- Job: keep a ring gear and its four dowels from creeping out of their seat when heat loosens the press fit.
- Datum: the ring gear's upper face, 62.5 mm across. The dowels are 2 mm thick, end flush with it and are centred at radius 31.2 mm.
- The space above is a 69 mm bore, closed at 5.5 mm by a second ring gear with a 65.9 mm bore, measured over the tips of its teeth; the gaps between them reach out to 69.2 mm.
- Inside turn a 48 mm plate, up to 2.9 mm, and a 57 mm plate from 3.2 mm.
- The second ring gear must seat on its own shoulder, not on this piece.
- No torque, only light axial push. Grease, up to 110 °C.
- 1,500 a year.

This is a loose filler, so it should be cheap and light: a ring turned from 6061-T6 tube, with no milling.

It is 5.4 mm high in a 5.5 mm space. At these sizes the 0.1 mm left over lets the upper gear reach its own seat, yet the lower gear can't move far. Ordinary tolerances can use it up: ±0.1 mm on the height does so alone, and a standard dowel may be 0.25 mm too long and lift the spacer. So turn the height to 5.4 mm +0/−0.1, and lay the spacer in before the upper gear is fitted: it must lie below that gear's shoulder all round. If it doesn't, grind back the dowel that holds it up, or face the spacer. The outside is 68.9 mm, so it drops into the 69 mm bore.

At the bottom a lip 1.2 mm thick reaches in to a 60 mm bore. The dowels' inner edges lie at radius 30.2 mm, so the lip covers them whole. Above the lip the bore opens to 66 mm: a wall of 1.45 mm is enough to reach the upper gear, where it meets only the ends of the teeth, which will do for a light push, and it stays 4.5 mm clear of the turning 57 mm plate.

CAD program (FreeCAD, mm):

```python
"""Ring spacer. Shuts in the input ring gear and its keys when the warm seat lets go of them."""

import FreeCAD as App
import Part
from FreeCAD import Vector


class Turned:
    """A turned blank. base: the height of its underside in the product, which is the piece's own z = 0.
    outside, inside: its steps from below, each (diameter, up to height) or (diameter, up to height, lower chamfer, upper chamfer);
    a negative chamfer fills an inside corner."""

    def __init__(self, base, outside, inside):
        self.base = base
        self.outside = outside
        self.inside = inside


EDGE, SEAM = 0.3, 0.15  # chamfers: lead-ins, and the seams on the outside
PILOT = 0.1
END_PLAY = 0.2
INPUT_RING_Z = 38
OUTPUT_RING_Z = 48
INPUT_WIDTH = 4.5
INPUT_RING_TOP, SPACER_D = INPUT_RING_Z + INPUT_WIDTH, 69
SPACER_TOP = OUTPUT_RING_Z - END_PLAY / 2
SPACER = Turned(INPUT_RING_TOP, [(SPACER_D - PILOT, SPACER_TOP, EDGE, SEAM)], [(60, INPUT_RING_TOP + 1.2), (66, SPACER_TOP, 0, SEAM)])


def contour(piece, inner=False):
    """(radius, z) along the outside or the bore of a blank, from below, with every outer corner chamfered."""
    steps, into = (piece.inside, 1) if inner else (piece.outside, -1)
    points, low = [], 0
    for k, (d, height, *given) in enumerate(steps):
        r, high = d / 2, height - piece.base
        rises = [into * (steps[n][0] - d) / 2 if 0 <= n < len(steps) else 1 for n in (k - 1, k + 1)]
        below, above = given or [max(0, min(EDGE, 0.6 * rise, 0.4 * (high - low))) for rise in rises]
        points += [(r + into * below, low), (r, low + abs(below))] if below else [(r, low)]
        points += [(r, high - abs(above)), (r + into * above, high)] if above else [(r, high)]
        low = high
    return points


def section(piece):
    points = [Vector(r, 0, z) for r, z in contour(piece, inner=True) + contour(piece)[::-1]]
    return Part.Face(Part.makePolygon(points + points[:1]))


spacer = section(SPACER).revolve(Vector(0, 0, 0), Vector(0, 0, 1), 360)

result = spacer
Part.show(result)
```
